The inside frame of a plug-in surge cartridge holds a gas tube and two plug blades. Datum: the cartridge's mid-plane and mid-height, with distance forward from the bay's floor.

- Shell: 15.8 x 42.8 mm inside at the rear, tapering 0.5° per side, nearly 50 mm deep. Four snap windows, 5.5 x 2.1 mm, lie in its broad sides, 9 mm above and below mid-height, 2.75 mm forward. Its slots for the blades, open to the rear, end 15.05 mm forward.
- Gas tube: 18 mm across, 8 mm long, its axis across the mid-plane, 19 mm forward. A 0.8 mm strap, 7 mm wide, lies on each end; one leads up, one down.
- Blades: 1 mm thick, on the mid-plane, leaving at top and bottom between 3.7 and 15 mm forward. Each has a 2.1 mm hole, 10 mm forward and 16.5 mm from mid-height. Plugging loads each with up to 20 N.
- A coding peg, 3.4 mm across and 15 mm tall, stands on the floor 5 mm right and 15 mm down. It must enter this part, but not one turned over.
- Self-extinguishing, up to 70 °C; 200,000 a year.

Everything can be laid in from one side if the frame is a tray, so I mould it in glass-filled PBT of a flame-retardant V-0 grade, which is stiff and can be heat-staked.

The tray's wall is 4.9 mm left of the mid-plane: half the tube's 8 mm, one strap and 0.1 mm of play. The tube then sits centred. Two arcs, 18.4 mm inside, hold it front and rear, and leave the top and bottom open for the straps.

The blades lie higher than this wall, so 3.2 mm bosses lift them to the mid-plane. A 2 mm pin on each boss passes through the blade and is staked over it. When the cartridge is pushed in, the ends of the shell's slots drive the blades directly. When it is pulled out, the shell draws the frame along by its barbs, and the pins take the force first; notches in the rim, with a little more play, back them up.

The rim is 1.2 mm thick, 1.5 mm at the rear, and follows the shell's taper. Four barbs, 5 mm wide, snap into the shell. A notch in the rear wall, on one side only, lets the coding peg in; turned over, the solid wall meets the peg instead.

The model, in OpenSCAD:

```openscad
// Tube carrier. A tray with a cradle for the gas tube
// x runs right and z up from the cartridge's middle; y runs to the rear, with the bay's floor at y = -9.

$fn = 96;

DRAFT = 0.5;
SLOPE = tan(DRAFT);
SIDES = [-1, 1];
FLOOR_Y = -9;
WALL = 1.5;
RIB = 1.2;
CODE_D = 3.4;
CODE_X = 5;
CODE_Z = 15;
BLADE_T = 1;
SHELL_Z = 22.5;
ROOM_X = 7.9;
ROOM_Z = 21.4;
REAR_Y = -11;
FRONT_Y = -52;
BARB_Z = 9;
BARB_W = 5;
BLADE_Y = [-24, -12.7];
TAIL_Y = -31.5;
PIN_D = 2;
STAKE = 0.7;
BLADE_PIN = [-19, 16.5];
DECK_X = -BLADE_T / 2;
LEAD_W = 7;
PLATE_T = 0.8;
TUBE_D = 18;
TUBE_L = 8;
TUBE_Y = TAIL_Y + LEAD_W / 2;
eps = 0.001;

// A rectangle between its bounds.
module bar(u0, u1, v0, v1) {
    translate([u0, v0]) square([u1 - u0, v1 - v0]);
}

// Extrudes a convex YZ profile along x from start to end, narrowing by the draft.
// The root reaches back by eps, to overlap what it stands on or opens.
module drafted(start, end) {
    way = sign(end - start);
    rotate([90, 0, 90]) hull() {
        translate([0, 0, min(start, start - way * eps)])
            linear_extrude(eps) children();
        translate([0, 0, min(end, end - way * eps)])
            linear_extrude(eps)
                offset(delta = -(abs(end - start) - eps) * SLOPE) children();
    }
}

module carrier_outline(rim = 0, rear = 0) {
    high = ROOM_Z - 0.12 - rim;
    low = high - (REAR_Y - FRONT_Y) * SLOPE;
    r = 1.5 * RIB - rim;
    hull() {
        offset(r = r) offset(delta = -r)
            polygon([[REAR_Y - rear, -high], [REAR_Y - rear, high],
                     [FRONT_Y + rim, low], [FRONT_Y + rim, -low]]);
        // the rear corners stay sharp
        polygon([[REAR_Y - rear, -high], [REAR_Y - rear, high], [FRONT_Y / 2, 0]]);
    }
}

module barb(edge) {
    linear_extrude(BARB_W, center = true)
        polygon([[edge - 0.5, REAR_Y - 0.1], [edge - 0.5, REAR_Y - 1.45],
                 [edge, REAR_Y - 1.45], [edge + 0.6, REAR_Y - 0.5],
                 [edge + 0.6, REAR_Y - 0.1]]);
}

// A rim round a wall whose face is at deck, with barbs, blade notches and a coding notch
module carrier_tray(deck, code_z) {
    edge = ROOM_X - 0.12;
    narrow = edge - (REAR_Y - FRONT_Y) * SLOPE;
    wide = edge + SLOPE;
    tip = narrow - SLOPE;
    difference() {
        union() {
            difference() {
                intersection() {
                    union()
                        for (s = SIDES)
                            drafted(DECK_X, s * edge) carrier_outline();
                    // the sides follow the shell's draft
                    linear_extrude(2 * SHELL_Z, center = true)
                        polygon([[wide, REAR_Y + 1], [-wide, REAR_Y + 1],
                                 [-tip, FRONT_Y - 1], [tip, FRONT_Y - 1]]);
                }
                drafted(edge, deck) carrier_outline(RIB, WALL);
                drafted(-edge, deck - RIB) carrier_outline(RIB, WALL);
            }
            for (s = SIDES)
                translate([0, 0, s * BARB_Z]) {
                    barb(edge);
                    mirror([1, 0, 0]) barb(edge);
                }
        }
        drafted(edge, DECK_X)
            bar(BLADE_Y[0] - 0.15, REAR_Y - WALL, -SHELL_Z, SHELL_Z);
        drafted(edge, CODE_X - CODE_D / 2 - 0.5)
            bar(REAR_Y - 2, FLOOR_Y, code_z - CODE_D / 2 - 0.5, code_z + CODE_D / 2 + 0.5);
    }
}

module blade_pins(diameter, root, top) {
    for (s = SIDES)
        drafted(root, top)
            translate([BLADE_PIN[0], s * BLADE_PIN[1]]) circle(d = diameter);
}

// Studs along x through a strip, with their ends heat-staked to heads.
module studs(root, top) {
    blade_pins(PIN_D, root, top);
    blade_pins(PIN_D + 2 * STAKE, top, top + STAKE);
}

module cradle(root, top) {
    bore = TUBE_D / 2 + 0.2;
    length = top - root + 4 * eps;
    difference() {
        intersection() {
            drafted(root, top) translate([TUBE_Y, 0]) circle(bore + RIB);
            drafted(root, top) translate([TUBE_Y, 0]) square([2 * TUBE_D, 12], center = true);
        }
        translate([root - 2 * eps, TUBE_Y, 0]) rotate([90, 0, 90])
            cylinder(h = length, r1 = bore, r2 = bore + length * SLOPE);
    }
}

deck = -TUBE_L / 2 - PLATE_T - 0.1;

union() {
    carrier_tray(deck, -CODE_Z);
    blade_pins(PIN_D + 1.2, deck, DECK_X);
    studs(DECK_X, BLADE_T / 2);
    cradle(deck, 1);
}
```
